This part is the tilting body of a small robot's wrist. It carries the tool drive between two fork arms. All sizes run from the point where the tilt axis and the tool axis cross at right angles.

- Drive side: a reducer 48 mm across turns the body. Its output face lies 13.5 mm out, with a 36 mm pilot 4 mm long and six M2.5 threads on a 31.5 mm circle. The rest of it reaches out to the fork.
- Other side: a ball bearing, 42 mm outside and 7 mm wide, with its outer face 26.5 mm out.
- Tool side: the tool drive seats 32 mm out, with a 22 mm spigot 11 mm long and four screws M3 on a 30 mm circle.
- Two mitre gears, 17.4 mm across, mesh at the centre and reach 18 mm toward the bearing and the tool.
- The fork's faces stand 27.5 mm out on each side.
- Torque about the tilt axis peaks at 9.5 N·m.
- Reducer grease must stay away from the gears.
- 1,000 a year.

The body needs three accurate seats on two crossing axes, and a hollow middle. I cast it in A356 in sand, treat it to T6 and mill the seats. The casting gives the barrel and nose cheaply, and milling ties the seats to one centre.

The barrel is about 60 mm across and 53 mm long, which leaves 1 mm to the fork on each side. The reducer sits in a 50 mm recess, 1 mm clear all round, with 3.5 mm of wall outside it.

Behind the reducer I leave a closed web, 3.5 mm thick, or 2.5 mm where the nose bore cuts into it. It takes the six screws and keeps the grease out of the gear room. The screws' holes run through it, so the reducer's face must be bedded in liquid gasket. At 9.5 N·m each screw carries 9.5 / (6 × 0.01575) = 100 N, which is little. The web ends 10 mm from the centre, so the tool-side gear, 8.7 mm in radius, clears it by 1.3 mm.

The bearing's seat is 0.02 mm under size to grip the outer ring. The 22 mm bore in the nose runs through into the gear room, so the gear enters with the tool drive.

CAD program (CadQuery, mm):

```python
"""Wrist housing."""

import math
import cadquery as cq

DRAFT = math.tan(math.radians(1.2))
STOCK = 1.5
LEAD_IN = 0.5
N7 = 0.02
MARK_D = 2
MARK_DEEP = 0.5
PITCH = 0.5  # M3
CLEAR = 2.9  # M2.5
FORK_PAD = 27.5
WRIST_R, WRIST_HALF, WRIST_STEP, NOSE, NOSE_HALF = 29.5, 26.5, -8, 32, 17
REDUCER_D, REDUCER_PILOT, REDUCER_LONG, REDUCER_INNER = 48, 36, 14, 31.5
BEARING_D, BEARING_WIDE = 42, 7  # 6806
PILOT = 2
WEB = 3.5
DRUM_SPIGOT = 22
DRUM_CIRCLE = 30


def polar(r, angle):
    return r * math.cos(math.radians(angle)), r * math.sin(math.radians(angle))


def circle_of(count, d, start=0):
    return [polar(d / 2, start + 360 * k / count) for k in range(count)]


def turned_y(points):
    """A solid turned about the Y axis from its section (radius, y)."""
    return cq.Workplane("XY").polyline(points).close().revolve(360, (0, 0, 0), (0, 1, 0))


def turned_x(points):
    """A solid turned about the X axis from its section (x, radius)."""
    return cq.Workplane("XY").polyline(points).close().revolve(360, (0, 0, 0), (1, 0, 0))


def dimple(x, y, z, depth):
    """A drill of the mark's size that goes down from (x, y, z)."""
    r = MARK_D / 2
    return (
        cq.Workplane("XZ")
        .polyline([(0, 0), (r, 0), (r, -depth), (0, -depth - 0.18 * MARK_D)])
        .close()
        .revolve(360, (0, 0, 0), (0, 1, 0))
        .translate((x, y, z))
    )


DRUM_SCREWS = circle_of(4, DRUM_CIRCLE, 45)
J5_SPLINE = REDUCER_LONG - FORK_PAD

# drafted skin, faced at both ends
end = WRIST_HALF + STOCK
near_r = WRIST_R - 1 + 0.5 * STOCK / (end + WRIST_STEP - 1)
far_r = WRIST_R + 0.6 * STOCK / end
link = turned_y([
    (0, -WRIST_HALF),
    (near_r, -WRIST_HALF),
    (WRIST_R - 0.5, WRIST_STEP - 1),
    (WRIST_R + 0.4, WRIST_STEP),
    (WRIST_R + 0.6, 0),
    (far_r, WRIST_HALF),
    (0, WRIST_HALF),
])

# nose, drafted to both sides of the parting at y = 0
nose_y = NOSE_HALF - 2
edge_z = NOSE_HALF + 2 * DRAFT
parting_z = NOSE_HALF + NOSE_HALF * DRAFT
nose = (
    cq.Workplane("YZ", origin=(-NOSE, 0, 0))
    .polyline([
        (-nose_y, -edge_z), (0, -parting_z), (nose_y, -edge_z),
        (nose_y, edge_z), (0, parting_z), (-nose_y, edge_z),
    ])
    .close()
    .extrude(NOSE)
)
link = link.union(nose)

# reducer room and spline pilot
room_r = REDUCER_D / 2 + 1
pilot_r = REDUCER_PILOT / 2
pilot_y = J5_SPLINE - PILOT
link = link.cut(turned_y([
    (0, -WRIST_HALF),
    (room_r, -WRIST_HALF),
    (room_r, pilot_y),
    (pilot_r + LEAD_IN, pilot_y),
    (pilot_r, pilot_y + LEAD_IN),
    (pilot_r, J5_SPLINE),
    (0, J5_SPLINE),
]))

# support bearing and gear room
bearing_r = (BEARING_D - N7) / 2
gear_r = (REDUCER_INNER + 6.5) / 2
link = link.cut(turned_y([
    (0, WRIST_HALF),
    (bearing_r + LEAD_IN, WRIST_HALF),
    (bearing_r, WRIST_HALF - LEAD_IN),
    (bearing_r, WRIST_HALF - BEARING_WIDE),
    (gear_r, WRIST_HALF - BEARING_WIDE),
    (gear_r, J5_SPLINE + WEB),
    (0, J5_SPLINE + WEB),
]))

# spline screws
link = link.cut(
    cq.Workplane("XZ", origin=(0, J5_SPLINE, 0))
    .pushPoints(circle_of(6, REDUCER_INNER, 30))
    .circle(CLEAR / 2)
    .extrude(-(WEB + 2))
)

# drum spigot
spigot_r = DRUM_SPIGOT / 2
link = link.cut(turned_x([
    (-NOSE, 0),
    (-NOSE, spigot_r + LEAD_IN),
    (-NOSE + LEAD_IN, spigot_r),
    (-NOSE + 18, spigot_r),
    (-NOSE + 18, 0),
]))

# drum screws
core = 3 - PITCH
deep = 8 + 2 * PITCH
tap = turned_x([
    (-NOSE, 0),
    (-NOSE, 3 / 2),
    (-NOSE + 8, 3 / 2),
    (-NOSE + 8, core / 2),
    (-NOSE + deep, core / 2),
    (-NOSE + deep + 0.18 * core, 0),
])
for y, z in DRUM_SCREWS:
    link = link.cut(tap.translate((0, y, z)))

# notch in the step
link = link.cut(
    cq.Workplane("XY", origin=(0, WRIST_STEP + 1, WRIST_R + 1))
    .slot2D(6 + MARK_D, MARK_D, 90)
    .extrude(-2)
)

# dimple on the nose
link = link.cut(dimple(5.5 - NOSE, 0, NOSE_HALF + 1, 2))

# J5 origin mark
link = link.cut(dimple(0, WRIST_HALF - 2.5, WRIST_R + 1, MARK_DEEP + 1))

result = link
```
